This base carries a motor encoder's spindle bearings and its circuit board, and lifts off the motor as a unit. Heights are from the motor's pad, away from the motor.

- The pad has a 30 mm bore, 6.5 mm deep, M3 threads on a 63 mm circle at 90°, 210° and 330°, and a 3 mm dowel at 270° on that circle.
- Two bearings 8 × 16 × 5, 0.5 mm apart, start at 3.5; their outer rings are bonded.
- The spindle's head, 19 mm across, turns from -3.5 to 1.7; its 10.4 mm collar follows.
- The coupling engages over the last 3.8 mm of fitting, and must be centred first.
- Board underside at 20.6: M2.5 screws on a 49 mm circle at 30°, 150° and 270°, 3 mm dowels at 0° and 195°.
- A 26 mm disc turns from 17 to 18.
- The cover is 73 mm inside.
- 3,000 a year.

Bearing seat, spigot and board posts belong in one piece, since their positions decide how well the encoder reads. Pressure die-casting in A380 forms them together, and only fits, seating faces and holes are machined.

The spigot is 29.96 mm across and 5.5 mm long. It enters the pad's bore 1.7 mm before the coupling engages. Inside, a 23 mm room runs to a height of 2.2 and clears the spindle's head by 0.5 mm at its end.

A 22 mm boss, 14 mm high, holds both bearings in a 16.03 mm bore; the 0.03 mm is for adhesive. The first outer ring rests on a shoulder with a 14 mm opening, which the collar passes freely.

Five posts rise to 20.6 and are milled level there. Three are tapped for the board's screws and two are reamed for dowels, at angles that fit one way only. They taper 1° to 6 mm at the top. The 4 mm flange is 71 mm across, which fits inside the cover.

CAD program (build123d, mm):

```python
"""Encoder base."""

import functools
import math
from build123d import *

STOCK = 0.5
DRAFT = 1
LEAD = 0.5  # lead-in of the spigot
CLEAR = {2.5: 2.9, 3: 3.4, 4: 4.5, 5: 5.5}
DOWEL_TIGHT, DOWEL_PLAY = 0.02, 0.05  # a dowel's two reamed holes, under and over its size
BASE_D = 71
BASE_T = 4
BASE_SPIGOT_D = 29.96
BASE_SPIGOT_L = 5.5
BASE_ROOM_D, BASE_ROOM_H, BASE_BOSS_D, BASE_STOP_D, BASE_STOP = 23, 2.2, 22, 14, 3.5
BASE_PCD, BASE_SCREW = 63, 3
SMALL_DOWEL_D = 3
BASE_DOWEL = (0, -BASE_PCD / 2)
ENCODER_BEARING, BOND_GAP = (8, 16, 5, 10.6), 0.03  # 688; all four rings are bonded
PRELOAD_GAP = 0.5  # between the two bearings: while the bond sets, a weight on the disc's hub draws their inner rings together
BASE_BOSS_H = BASE_STOP + 2 * ENCODER_BEARING[2] + PRELOAD_GAP
POST_PCD, POST_D, POST_H, POST_SCREW, POST_TAP = 49, 6, 20.6, 2.5, 5.5  # the read head stands 1.7 off the disc
BOARD_DOWEL_ANGLES, BOARD_DOWEL_DEEP = (0, 195), 5  # on two more posts: they locate the board, one way only


def polar(r, angle):
    return r * math.cos(math.radians(angle)), r * math.sin(math.radians(angle))


def around(point, count, start=0):
    """A point repeated evenly about the axis."""
    r, angle = math.hypot(*point), math.degrees(math.atan2(point[1], point[0]))
    return [polar(r, angle + start + 360 * k / count) for k in range(count)]


def circle_of(pcd, count, start):
    return around((pcd / 2, 0), count, start)


def taper(length, angle=DRAFT):
    return length * math.tan(math.radians(angle))


BASE_SCREWS = circle_of(BASE_PCD, 3, 90)
POSTS = circle_of(POST_PCD, 3, 30)
BOARD_DOWELS = [polar(POST_PCD / 2, angle) for angle in BOARD_DOWEL_ANGLES]


def polygon(corners, plane=Plane.XY):
    """Corners are (x, y), or (x, y, radius) where they are rounded."""
    with BuildSketch(plane) as sketch:
        area = sum(a[0] * b[1] - b[0] * a[1] for a, b in zip(corners, corners[1:] + corners[:1]))
        Polygon(*[c[:2] for c in (corners if area > 0 else corners[::-1])], align=None)
        for x, y, *radius in corners:
            if radius:
                fillet(sketch.vertices().sort_by_distance((x, y, 0))[0], radius[0])
    return sketch.sketch


def section(corners):
    """Half a section about z, from corners (r, z)."""
    return polygon(corners, Plane.XZ)


def discs(places, d, z=0, plane=Plane.XY):
    with BuildSketch(plane.offset(z)) as sketch:
        with Locations(*places):
            Circle(d / 2)
    return sketch.sketch


def bored(contour):
    """All that lies between a contour and the axis."""
    return section([(0, contour[0][1]), *contour, (0, contour[-1][1])])


def faced(contour, z):
    """All that lies between a contour and the level z beyond it."""
    return section([(contour[0][0], z), *contour, (contour[-1][0], z)])


BASE_FRONT = [(BASE_ROOM_D / 2 - 1, -BASE_SPIGOT_L), (BASE_SPIGOT_D / 2 - LEAD, -BASE_SPIGOT_L), (BASE_SPIGOT_D / 2, LEAD - BASE_SPIGOT_L), (BASE_SPIGOT_D / 2, 0), (BASE_D / 2 + 1, 0)]
BASE_SEAT_R = (ENCODER_BEARING[1] + BOND_GAP) / 2
BASE_BORE = [(BASE_SEAT_R + 0.3, BASE_BOSS_H), (BASE_SEAT_R, BASE_BOSS_H - 0.3), (BASE_SEAT_R, BASE_STOP), (BASE_STOP_D / 2 - 0.5, BASE_STOP)]


@functools.cache
def encoder_base_casting():
    lip, room, boss, seat = BASE_SPIGOT_D / 2 + STOCK, BASE_ROOM_D / 2, BASE_BOSS_D / 2, ENCODER_BEARING[1] / 2 - STOCK
    with BuildPart() as casting:
        revolve(section([(room, -BASE_SPIGOT_L - STOCK), (lip, -BASE_SPIGOT_L - STOCK), (lip + 0.2, -STOCK), (BASE_D / 2, -STOCK), (BASE_D / 2 - 0.2, BASE_T, 0.8),
                         (boss + 0.3, BASE_T, 2), (boss, BASE_BOSS_H), (seat + 0.2, BASE_BOSS_H), (seat - 0.2, BASE_STOP + STOCK),
                         (BASE_STOP_D / 2 - 0.05, BASE_STOP + STOCK), (BASE_STOP_D / 2 + 0.05, BASE_ROOM_H), (room - 0.4, BASE_ROOM_H, 0.8)]), Axis.Z)
        extrude(discs(POSTS + BOARD_DOWELS, POST_D + 2 * taper(POST_H), 0), POST_H + STOCK, taper=DRAFT)
    return casting.part


with BuildPart() as base:
    add(encoder_base_casting())
    revolve(faced(BASE_FRONT, -BASE_SPIGOT_L - 1), Axis.Z, mode=Mode.SUBTRACT)
    revolve(bored(BASE_BORE), Axis.Z, mode=Mode.SUBTRACT)
    split(bisect_by=Plane.XY.offset(POST_H), keep=Keep.BOTTOM)
    extrude(discs(BASE_SCREWS, CLEAR[BASE_SCREW]), BASE_T, mode=Mode.SUBTRACT)
    extrude(discs(POSTS, POST_SCREW, POST_H), -POST_TAP, mode=Mode.SUBTRACT)
    extrude(discs([BASE_DOWEL], SMALL_DOWEL_D + DOWEL_PLAY), BASE_T, mode=Mode.SUBTRACT)
    extrude(discs(BOARD_DOWELS, SMALL_DOWEL_D - DOWEL_TIGHT, POST_H), -BOARD_DOWEL_DEEP, mode=Mode.SUBTRACT)

result = base.part
```
